One side of a welding positioner's tilting head needs a support that carries its pivot 143 mm above a flat deck; take the inner face, the pivot axis and the deck as datums. The pivot seat lies 36 mm across on the inner face, its 18 mm spigot reaches 3.2 mm outward and must stand proud of the support, and its three M4 screws sit on a 28 mm circle at 30, 150 and 270 degrees, counted from the rear upward; the deck takes two M6 screws 11.5 mm outboard, 6 mm ahead of the axis and 82 mm behind it, and stays flat to 22 mm outboard. A table overlapping the support sweeps past 30 mm from the axis, above and in front, and the load is about 120 N down with up to 8.2 N m about the axis, in a dusty workshop, for 2,000 supports a year.

The spigot must stand proud, so the sheet has to be thinner than 3.2 mm. I use 2.5 mm S235, which leaves 0.7 mm. One laser-cut blank with two folds gives web, foot and stiffener without welding, and a powder coat suits the workshop.

The foot turns outward, leaving the inner side free for the head. It is 18.5 mm wide: a 12 mm washer at 11.5 mm clears the bend by 1 mm and stays on the foot. The two screws are 88 mm apart, so 8.2 N m pulls on them with only 93 N.

The front edge is 20 mm ahead of the axis and the top 18 mm above it, with an 8 mm corner radius, all inside the table's 30 mm sweep. The rear edge slopes at 20 degrees, widening the web towards the foot. A 14 mm flange along that edge stiffens the sheet against sideways bending. The two folds stop short of each other at the heel, so neither tears the other.

The model, in FreeCAD:

```python
"""Right upright."""

import FreeCAD as App
import Part
from FreeCAD import Vector
from math import cos, radians, sin

SHEET, SHEET_R = 2.5, 2
BEND = SHEET + SHEET_R
DECK_Z = 25
CLEAR = {3: 3.4, 4: 4.5, 5: 5.5, 6: 6.6}
UPRIGHT_H = 161
UPRIGHT_FRONT, UPRIGHT_REAR, UPRIGHT_SLOPE, UPRIGHT_CORNER = -20, 41, 20, 8
RIB_W, RIB_CORNER, CORNER_RELIEF = 14, (7, 12), 3
FOOT_W, FOOT_REAR, FOOT_CORNER = 18.5, 106, (8, 10)
FOOT_HOLES = [(11.5, -6), (11.5, 82)]
PIVOT_Z = 168
SPIGOT_HOLE = 18.2
SEAT_SCREW_R = 14
STOP_ANGLE = 285
TILT = 90
X = Vector(1, 0, 0)
Z = Vector(0, 0, 1)


def polar(r, angle):
    return r * cos(radians(angle)), r * sin(radians(angle))


def ring_of(r, count, start=0):
    return [polar(r, start + 360 * k / count) for k in range(count)]


def outline(*points):
    return Part.Face(Part.makePolygon([*points, points[0]]))


def fold(start, end, first, second, thickness, radius):
    """A right-angled bend about the line from start to end, between the directions first and second."""
    middle = (first + second) * cos(radians(45))
    outer = [start + d * (radius + thickness) for d in (first, middle, second)]
    inner = [start + d * radius for d in (second, middle, first)]
    profile = Part.Wire([
        Part.Arc(*outer).toShape(),
        Part.makeLine(outer[-1], inner[0]),
        Part.Arc(*inner).toShape(),
        Part.makeLine(inner[-1], outer[0]),
    ])
    return Part.Face(profile).extrude(end - start)


SEAT_ANGLE = STOP_ANGLE + TILT / 2
SEAT_SCREWS = ring_of(SEAT_SCREW_R, 3, SEAT_ANGLE + 60)


def make_right_upright():
    down, back = Vector(0, *polar(1, UPRIGHT_SLOPE - 90)), Vector(0, *polar(1, UPRIGHT_SLOPE))
    length = (UPRIGHT_H - BEND) / cos(radians(UPRIGHT_SLOPE)) - CORNER_RELIEF
    top = Vector(0, UPRIGHT_REAR, UPRIGHT_H)
    heel = top + down * length
    toe = heel.y - CORNER_RELIEF

    corner = Vector(0, UPRIGHT_FRONT + UPRIGHT_CORNER, UPRIGHT_H - UPRIGHT_CORNER)
    corner_start, corner_mid, corner_end = [corner + Vector(0, *polar(UPRIGHT_CORNER, a)) for a in (180, 135, 90)]
    sides = Part.makePolygon([corner_end, top, heel, Vector(0, toe, BEND), Vector(0, UPRIGHT_FRONT, BEND), corner_start])
    rounding = Part.Arc(corner_start, corner_mid, corner_end).toShape()
    web = Part.Face(Part.Wire(sides.Edges + [rounding])).extrude(X * SHEET)
    pivot = Vector(0, 0, PIVOT_Z - DECK_Z)
    web = web.cut(Part.makeCylinder(SPIGOT_HOLE / 2, SHEET, pivot, X))
    for y, z in SEAT_SCREWS:
        web = web.cut(Part.makeCylinder(CLEAR[4] / 2, SHEET, pivot + Vector(0, y, z), X))

    # foot, turned outward
    foot_fold = fold(Vector(BEND, UPRIGHT_FRONT, BEND), Vector(BEND, toe, BEND), -X, -Z, SHEET, SHEET_R)
    dx, dy = FOOT_CORNER
    foot = outline(
        Vector(BEND, UPRIGHT_FRONT, 0),
        Vector(FOOT_W - dx, UPRIGHT_FRONT, 0),
        Vector(FOOT_W, UPRIGHT_FRONT + dy, 0),
        Vector(FOOT_W, FOOT_REAR - dy, 0),
        Vector(FOOT_W - dx, FOOT_REAR, 0),
        Vector(BEND + 1, FOOT_REAR, 0),
        Vector(BEND + 1, toe, 0),
        Vector(BEND, toe, 0),
    ).extrude(Z * SHEET)

    # stiffening flange along the sloping edge
    rib_fold = fold(top + X * BEND, heel + X * BEND, -X, back, SHEET, SHEET_R)
    rib_points = [(BEND, 0), (RIB_W - RIB_CORNER[0], 0), (RIB_W, RIB_CORNER[1]), (RIB_W, length), (BEND, length)]
    rib = outline(*[top + back * SHEET_R + X * x + down * y for x, y in rib_points]).extrude(back * SHEET)

    upright = web.multiFuse([foot_fold, foot, rib_fold, rib])
    for x, y in FOOT_HOLES:
        upright = upright.cut(Part.makeCylinder(CLEAR[6] / 2, SHEET, Vector(x, y, 0)))
    return upright.removeSplitter()


result = make_right_upright()
Part.show(result)
```
